- Job: front or back wall of a battery box that stands between the floor and deck of a small robot, 46 mm apart. Both rest on this wall's edges.
- Datum: centre of the outer face, x along the wall.
- Top and bottom plates of the box meet the inner face. Their M2 holes are at (±21, ±20.5), 4.8 mm deep.
- A door at each end swings on 2.4 mm pins at (±35.6, −19.3). Its outer face bows from about 37 mm at floor and deck to 41 mm at mid-height.
- Add-on panels, 2 mm thick where clamped, go on the outer face. They have 3.1 mm holes at 15 mm radius, on the diagonals. An existing twist ring fits an 18 mm spigot and hooks under four lugs, 4.6 mm wide, 11 mm in radius and 4.2 mm above the face.
- Flat leads, 3.2 × 1 mm, need somewhere to tuck in.
- Quantity: 6,000 a year.

Floor and deck fix the height at 46 mm. The ends follow the doors' curve, so the wall is 74 mm long at its corners and 82 mm at mid-height. Polycarbonate suits the thin lugs and the hinge holes, which have only about 1.2 mm of wall outside them. The plate is 2.5 mm thick and injection moulded.

The collar carries the four lugs. A window under each lets a core rise through the plate and form its underside, so no side-moving core is needed. Four 3 mm studs locate an add-on panel.

Screw heads sink 0.5 mm, so that an M2×6 passes 2 mm of wall and grips 4 mm, two diameters. The hinge holes are 2.65 mm for free turning. Two windows, each with a tongue and 1.4 mm gaps beside it, hold the leads. Two curved slots flank the collar.

The model, in build123d:

```python
"""Battery box plate. Front or back wall of the battery box, outer face at z = 0."""

import math
from build123d import *

DRAFT, LOW_DRAFT = 1.0, 0.6
M2_CLEAR = 2.2
M2_WELL = 4.0
LEAD_IN = 0.3  # chamfer of the studs' tips
HEAD_SINK = 0.5  # gives an M2 screw two diameters of thread
PANEL_T = 3.0
PANEL_SINK = 1.0
CLEAR_HEIGHT = 46.0
BOX_HALF_HEIGHT = CLEAR_HEIGHT / 2
BOX_CORNER = 37.0
BOX_CROWN = 41.0
BOX_T = 2.5
BOX_ARC = (BOX_HALF_HEIGHT**2 + (BOX_CROWN - BOX_CORNER) ** 2) / (2 * (BOX_CROWN - BOX_CORNER))
SIDE_T = 5.0
BOX_SCREW_X = 21.0
BOX_SCREWS = [(s * BOX_SCREW_X, t * (BOX_HALF_HEIGHT - SIDE_T / 2)) for s in (1, -1) for t in (1, -1)]
COLLAR_D, COLLAR_BORE, LUG_R, LUG_WIDTH, LUG_UNDER, COLLAR_TOP = 18.0, 14.5, 11.0, 4.6, 4.2, 5.7
STUD_R = 15.0
STUD_D = 3.0
CABLE_HOOK = 15.5
HINGE_PIN = (35.6, -19.3)
HINGE_PIN_D = 2.4


def polar(radius, angle):
    return radius * math.cos(math.radians(angle)), radius * math.sin(math.radians(angle))


def ring_of(radius, count, start=0.0):
    return [polar(radius, start + 360 * k / count) for k in range(count)]


def panes(width, height, points=((0, 0),), radius=0.0):
    with BuildSketch() as shape:
        with Locations(*points):
            RectangleRounded(width, height, radius) if radius else Rectangle(width, height)
    return shape.sketch


def discs(diameter, points=((0, 0),)):
    with BuildSketch() as shape:
        with Locations(*points):
            Circle(diameter / 2)
    return shape.sketch


def pad(sketch, z0, z1, draft_angle=0.0, mode=Mode.ADD):
    """Extrudes a sketch from z0 to z1; with draft it narrows toward z1."""
    solids = [Solid.extrude(Pos(0, 0, z0) * face, (0, 0, z1 - z0)) for face in sketch.faces()]
    if draft_angle:
        neutral = Plane((0, 0, z0), z_dir=(0, 0, z1 - z0))
        solids = [s.draft([f for f in s.faces() if abs(f.normal_at().Z) < 0.5], neutral, draft_angle) for s in solids]
    return add(solids, mode=mode)


def pocket(sketch, z0, z1, draft_angle=0.0):
    pad(sketch, z0, z1, draft_angle, Mode.SUBTRACT)


def holes(diameter, points, z0, z1, draft_angle=0.0):
    pocket(discs(diameter, points), z0, z1, draft_angle)


def radial_bars(inner, outer, width, start=0):
    with BuildSketch() as shape:
        with PolarLocations((inner + outer) / 2, 4, start):
            Rectangle(outer - inner, width)
    return shape.sketch


def lug_windows():
    return radial_bars(COLLAR_BORE / 2, LUG_R + 0.6, LUG_WIDTH + 0.8) - discs(COLLAR_D - 0.5)


def bayonet_collar(under):
    """Collar with four lugs and four studs on the face z = 0; the windows let the mould form the lugs."""
    pad(discs(COLLAR_D), 0, COLLAR_TOP, LOW_DRAFT)
    pocket(lug_windows(), under, LUG_UNDER, DRAFT)
    pad(radial_bars(COLLAR_BORE / 2 + 0.5, LUG_R, LUG_WIDTH) & discs(2 * LUG_R - 0.1), LUG_UNDER, COLLAR_TOP)
    pocket(discs(COLLAR_BORE), under, COLLAR_TOP, DRAFT)
    studs, top = ring_of(STUD_R, 4, 45), PANEL_T - PANEL_SINK
    pad(discs(STUD_D, studs), 0, top - LEAD_IN)
    pad(discs(STUD_D, studs), top - LEAD_IN, top, 45)


with BuildSketch() as plan:
    Rectangle(2 * BOX_CROWN + 2, 2 * BOX_HALF_HEIGHT)
    with Locations((BOX_CROWN - BOX_ARC, 0)):
        Circle(BOX_ARC, mode=Mode.INTERSECT)
    with Locations((BOX_ARC - BOX_CROWN, 0)):
        Circle(BOX_ARC, mode=Mode.INTERSECT)
with BuildSketch() as slots:
    with BuildLine():
        arc = CenterArc((0, 0), 26, -14, 28)
    SlotArc(arc, 2.4)
    mirror(about=Plane.YZ)
with BuildPart() as piece:
    pad(plan.sketch, 0, -BOX_T)
    bayonet_collar(-BOX_T)
    pocket(slots.sketch, 0, -BOX_T)
    # Cable hooks: a tongue in each of two windows
    for side in (1, -1):
        pocket(panes(11, 4.4, [(0, side * CABLE_HOOK)], 1) - panes(9, 1.6, [(side * 2, side * CABLE_HOOK)], 0.7), 0, -BOX_T)
    holes(M2_CLEAR, BOX_SCREWS, 0, -BOX_T)
    holes(M2_WELL - 0.2, BOX_SCREWS, 0, -HEAD_SINK)
    holes(HINGE_PIN_D + 0.25, [(s * HINGE_PIN[0], HINGE_PIN[1]) for s in (1, -1)], 0, -BOX_T)

result = piece.part
```
